- Stands beside the opening where a conveyor enters a fenced robot cell.
- Heights are from the floor. The post stands on a 10 mm foot plate, and its top is at 1,800 mm.
- A full-height fence panel joins on one side and a short panel above the opening on the other, both in one straight line.
- Panels are held by U-shaped clips that wrap the post, at 320, 1,400, 1,550 and 1,700 mm. An M6 screw goes in from each side at every clip.
- Each M6 thread is a blind rivet nut for a 9 mm hole, gripping 0.5 to 3 mm.
- A person may lean on it: 500 N at 1 m height.
- 120 a year.

The leaning person decides the section. At the foot, 500 N × 0.99 m is 495 N·m. A 50 × 50 × 2.5 mm square tube has a modulus of about 6,900 mm³, which gives 72 MPa, well inside what S235 bears. The 2.5 mm wall also lies within the rivet nuts' grip.

The tube is sawn to 1,790 mm, so that with the foot plate it stands 1,800 mm high. It is welded to the foot and coated with it.

Eight holes of 9 mm are drilled, four in each of two opposite walls, at the clips' heights. The other two walls stay whole, because both panels lie in one line. They are also the walls that carry most of the bending when someone leans on the fence.

The part in build123d (millimetres):

```python
"""Gate post, lying along X: x is the height above the floor."""

from collections import namedtuple
from functools import cache
from build123d import *

Tube = namedtuple("Tube", "w h wall r")
POST = Tube(50, 50, 2.5, 4)
POST_H = 1800
FOOT_T = 10
Rivet = namedtuple("Rivet", "m d length head thread")
POST_RIVET = Rivet(6, 9, 11, 1, 7)
FRONT_LEVELS, GATE_LEVELS = (320, 1550), (1400, 1550, 1700)
ALL_LEVELS = sorted({*FRONT_LEVELS, *GATE_LEVELS})
FRONT = Rot(90, 0, 0)
BACK = Rot(-90, 0, 0)


def holes(places, d, depth=None):
    with Locations(*places):
        Hole(d / 2, depth)


def tube(section, x0, x1):
    """A box section along X."""
    with BuildSketch(Plane.YZ.offset(x0)) as outline:
        RectangleRounded(section.w, section.h, section.r)
        RectangleRounded(section.w - 2 * section.wall, section.h - 2 * section.wall, section.r - section.wall, mode=Mode.SUBTRACT)
    extrude(outline.sketch, x1 - x0)


def in_wall(section, levels, *ways):
    """Places on a tube's walls, at each level."""
    return [Pos(x, 0) * facing * Pos(0, 0, section.w / 2) for facing in ways for x in levels]


GATE_POST_HOLES = in_wall(POST, ALL_LEVELS, FRONT, BACK)


def fence_post(places):
    with BuildPart() as p:
        tube(POST, FOOT_T, POST_H)
        holes(places, POST_RIVET.d, POST.wall)
    return p.part


@cache
def make_gate_post():
    return fence_post(GATE_POST_HOLES)


result = make_gate_post()
```
